Please design the nut that joins a feedback shaft to a hydraulic valve spool. It turns with the shaft; the spool screws in it by ±1 mm.

Datum: the end face of the shaft's spigot, measured toward the spool. The spigot is Ø9.98, extends 8 mm the other way, and has a Ø3 cross hole 4 mm from its end. A lock nut starts 8.5 mm that way.

At mid-travel the spool's hardened Tr12 x 3 thread lies from 3 to 12 mm. Beyond it the spool is at most Ø10. A Ø4 pin stands out of it to radius 10, centred at 19.5 mm. On the pin's side the middle of the thread's groove lies at 6 and 9 mm. The pin must be stopped at ±120° from mid-travel. A fixed wall lies at 23.5 mm.

A spring between shaft and spool sits in the thread's space, which must not trap oil. The whole part has to pass a Ø21 hole.

Axial load reaches 260 N, and a stall puts about 9 N m on the stop. Everything runs in oil; 300 a year.

The thread moves under load at every stroke against hardened steel, so I choose phosphor bronze, turned and then milled. The sleeve is Ø20 x 30 mm and passes the Ø21 hole.

One end has a Ø10 bore, 8 mm deep, for the spigot, with a Ø3 cross hole for the pin. In a 9 N m stall each of the pin's two shear planes carries 9,000 / 10 = 900 N.

The thread is 8.5 mm long. At least 6.5 mm stays engaged at the end of travel, just over two turns, so 260 N presses the flanks with about 2.4 MPa. A Ø2 side hole vents the spring's space.

The other end is a skirt bored to Ø13, clear of the spool. I mill its last 6.5 mm away except for one lug. The lug's two faces are set off by the pin's radius, so the pin lies flat against them at exactly ±120°. The stop thus acts before the thread can jam.

The model, in CadQuery:

```python
"""Nut sleeve.

z = 0 is the lug's end and z runs toward the shaft, so the brief's datum, the spigot's end face, is at z = 22
and the brief's distances run down from there. At mid-travel the stop pin points along +x.
"""

from math import cos, radians, sin, tan
import cadquery as cq

EDGE = 0.5  # edge break and lead-in
END_H = 21
MOTOR_L = 81
BLOCK_H = 37
MOTOR_Z = END_H
BLOCK_Z = MOTOR_Z + MOTOR_L
BLOCK_TOP = BLOCK_Z + BLOCK_H
CARRIER_RIM_H = 3
CART_Z = BLOCK_TOP + CARRIER_RIM_H
VALVE_BORE = (7, 56)
SPOOL_Z = BLOCK_Z + 20
STROKE, LEAD = 1, 3
LAG = 360 * STROKE / LEAD
STOP_PIN_D = 4
SPOOL_THREAD = (87.5, 96.5)
TR_NUT_D = 9
TR_NUT_ROOT_D = 12.5
TR_TIP = 1
TR_ANGLE = 30
NUT_Z = CART_Z + VALVE_BORE[1] + 1.5
NUT_D, NUT_L, LUG_H, SKIRT_BORE_D = 20, 30, 6.5, 13
NUT_THREAD, NUT_RELIEF_D = (9, 17.5), 12.8
SPIGOT_D, SPIGOT_L, CROSS_PIN_D = 10, 8, 3
NUT_VENT_D, NUT_VENT_Z = 2, 20
SPOOL_GROOVE_Z = SPOOL_THREAD[0]  # where the groove crosses +x
NUT_GROOVE_Z = SPOOL_Z + SPOOL_GROOVE_Z + LEAD / 2 - NUT_Z


def turned(outline):
    """Revolves an outline of (diameter, height) about Z."""
    points = [(d / 2, z) for d, z in outline]
    return cq.Workplane("XZ").polyline(points).close().revolve(360, (0, 0, 0), (0, 1, 0))


def ring(inner, outer, z0, z1):
    return turned([(inner, z0), (outer, z0), (outer, z1), (inner, z1)])


def thread_turns(root_d, open_d, z, count):
    """Turns of a trapezoidal groove whose middle crosses +x at height z."""
    flare = abs(open_d - root_d) / 2 * tan(radians(TR_ANGLE / 2))
    groove = (
        cq.Workplane("XZ")
        .polyline([(root_d / 2, -TR_TIP / 2), (open_d / 2, -TR_TIP / 2 - flare),
                   (open_d / 2, TR_TIP / 2 + flare), (root_d / 2, TR_TIP / 2)])
        .close()
        .sweep(cq.Wire.makeHelix(LEAD, LEAD, root_d / 2), isFrenet=True)
    )
    return [groove.translate((0, 0, z + k * LEAD)) for k in range(count)]


def lug_outline(reach):
    """The two stop faces, which the pin meets at the ends of the lag, out to reach from their apex."""
    half = radians(180 - LAG)
    apex = -STOP_PIN_D / 2 / sin(half)
    return [(apex - reach * cos(half), reach * sin(half)), (apex, 0), (apex - reach * cos(half), -reach * sin(half))]


NUT_RIM = [(NUT_D, NUT_L - EDGE), (NUT_D - 2 * EDGE, NUT_L)]
NUT_MOUTH = [(SPIGOT_D + 2 * EDGE, NUT_L), (SPIGOT_D, NUT_L - EDGE), (SPIGOT_D, NUT_L - SPIGOT_L)]

nut = ring(TR_NUT_D, NUT_D, *NUT_THREAD)
for turn in thread_turns(TR_NUT_ROOT_D, TR_NUT_D - 0.4, NUT_GROOVE_Z - 2 * LEAD, 5):
    nut = nut.cut(turn)
nut = nut.union(ring(SKIRT_BORE_D, NUT_D, 0, NUT_THREAD[0]))
nut = nut.union(
    turned([(NUT_RELIEF_D, NUT_THREAD[1]), (NUT_D, NUT_THREAD[1]), *NUT_RIM, *NUT_MOUTH, (NUT_RELIEF_D, NUT_L - SPIGOT_L)])
)

lug = cq.Workplane("XY").polyline(lug_outline(NUT_D)).close().extrude(LUG_H)
nut = nut.cut(cq.Workplane("XY").circle(NUT_D).extrude(LUG_H).cut(lug))

cross_pin = cq.Workplane("XZ", origin=(0, NUT_D / 2, NUT_L - SPIGOT_L / 2)).circle(CROSS_PIN_D / 2).extrude(NUT_D)
# vents the spring's room
vent = cq.Workplane("XZ", origin=(0, NUT_D / 2, NUT_VENT_Z)).circle(NUT_VENT_D / 2).extrude(NUT_D / 2)
nut = nut.cut(cross_pin).cut(vent)

result = nut
```
